- Shows the wiring colours on the side of a network socket, and covers two openings there against dust.
- It sticks to a flat ABS face 8.7 mm high. The face is 15.7 mm long up to a height of 7.2 mm, and 14.2 mm long above that. Beyond its top and rear edges the plastic curves away.
- Measured from the face's lower rear corner, one opening spans 4.3 to 7.2 mm along and 3.9 to 5.5 mm up. The other spans 7.1 to 9.3 mm along and 1.2 to 2.7 mm up. Nothing stands out of them.
- Applied by hand; handled by installers; indoors at -10 to 60 °C.
- Two per socket, two million a year.

PET film with adhesive, 0.1 mm thick, spans the openings without support and bears handling better than paper. It is cut from the roll on a steel-rule die.

I make it 14.0 x 8.2 mm, nearly the largest rectangle that the flat holds, to give the print the most room. That leaves only 0.2 mm in length beside the shorter upper part, and 0.5 mm in height, so it must be placed with care. Both openings lie at least 0.7 mm inside its edge, so there is adhesive all round them.

The corners are rounded to 0.5 mm, because a sharp corner is the first to lift under a thumb.

The part in FreeCAD (millimetres):

```python
"""Label."""

import FreeCAD as App
import Part
from FreeCAD import Vector

LABEL_L = 14.0
LABEL_H = 8.2
LABEL_R = 0.5
LABEL_T = 0.1

label = Part.makeBox(LABEL_L, LABEL_H, LABEL_T, Vector(-LABEL_L / 2, -LABEL_H / 2, 0))
upright = [
    e
    for e in label.Edges
    if abs(e.Vertexes[0].Z - e.Vertexes[-1].Z) > LABEL_T / 2
]
result = label.makeFillet(LABEL_R, upright)

Part.show(result)
```
